This part closes the motor room of an oil-filled thruster and carries one end of its shaft. Three per vehicle, 150 a year.

Datum: a shoulder in the housing, 36.6 mm in inside diameter, at the end of a 37.5 mm bore. Distances run from it toward the nose. A screwed cap presses a rubber diaphragm's flange onto your part at 5.5 mm, and so holds it against the shoulder. The middle of the diaphragm rests at 12 mm and must be free to come in to 8 mm. On the other side the windings start 1 mm behind the shoulder.

The bearing is a 625 (5 x 16 x 5 mm) from 0 to 5 mm. It must float lengthwise on a wave washer, 15.6 mm across, that gives 20 N at 0.9 mm height. Oil has to pass to the diaphragm, but not leak out past the rim, with 0.3 bar across it.

Rim, O-ring groove and bearing seat must run true to each other, so all three are turned in one chucking from 6061-T6. In oil it needs no coating.

The rim is 37.44 mm in diameter and 5.5 mm thick, a close sliding fit between shoulder and diaphragm. Its groove, 2.1 mm wide and 35.1 mm at the floor, squeezes a 1.5 mm O-ring to 1.2 mm.

The seat is 16.01 mm, so the bearing's outer ring slides. It is 5.9 mm deep: 5 mm for the bearing and 0.9 mm for the washer. That is deeper than the rim, so a boss 20 mm in diameter stands out to 8 mm and carries the 2.1 mm floor, just where the diaphragm's travel ends.

A 12 mm hole in the floor and three 3 mm holes outside the boss let the oil through.

CAD program (FreeCAD, mm):

```python
"""Bearing plate. The housing's shoulder, the brief's datum, lies at z = 13, and the nose lies toward -z."""

import math
import FreeCAD as App
import Part
from FreeCAD import Vector

PLATE_D, PLATE_Z, PLATE_END, PLATE_BOSS_D, PLATE_GROOVE = 37.5, 7.5, 13, 20, (9.2, 2.1, 35.1)  # O-ring 34 x 1.5, stretched by 3%
PLATE_EDGE = 0.15
OIL_HOLE_D, OIL_HOLE_R = 3, 11.8
THROAT_D = 12
BEARING_Z = (8, 71, 76)
BEARING_SEAT_D = 16.01
WAVE_H = 0.9
STRUT_ANGLES = (60, 180, 300)


def sin(degrees):
    return math.sin(math.radians(degrees))


def cos(degrees):
    return math.cos(math.radians(degrees))


def ring_of(radius, angles):
    return [(radius * cos(a), radius * sin(a)) for a in angles]


def section(points):
    """The half section of a round piece."""
    corners = [Vector(r, 0, z) for r, z in points]
    return Part.Face(Part.makePolygon(corners + corners[:1]))


PLATE_FLOOR = BEARING_Z[0] - WAVE_H
PLATE_R, PLATE_BOSS_Z, PLATE_SEAT_R = PLATE_D / 2 - 0.03, PLATE_FLOOR - 2.1, BEARING_SEAT_D / 2

z, w, d = PLATE_GROOVE
plate = section([(THROAT_D / 2, PLATE_BOSS_Z), (PLATE_BOSS_D / 2, PLATE_BOSS_Z), (PLATE_BOSS_D / 2, PLATE_Z), (PLATE_R, PLATE_Z),
                 (PLATE_R, z), (d / 2, z), (d / 2, z + w), (PLATE_R, z + w), (PLATE_R, PLATE_END - PLATE_EDGE), (PLATE_R - PLATE_EDGE, PLATE_END),
                 (PLATE_SEAT_R + 0.3, PLATE_END), (PLATE_SEAT_R, PLATE_END - 0.3), (PLATE_SEAT_R, PLATE_FLOOR), (THROAT_D / 2, PLATE_FLOOR)]
                ).revolve(Vector(0, 0, 0), Vector(0, 0, 1), 360)
for x, y in ring_of(OIL_HOLE_R, STRUT_ANGLES):
    plate = plate.cut(Part.makeCylinder(OIL_HOLE_D / 2, PLATE_END - PLATE_BOSS_Z + 2, Vector(x, y, PLATE_BOSS_Z - 1)))

result = plate
Part.show(result)
```
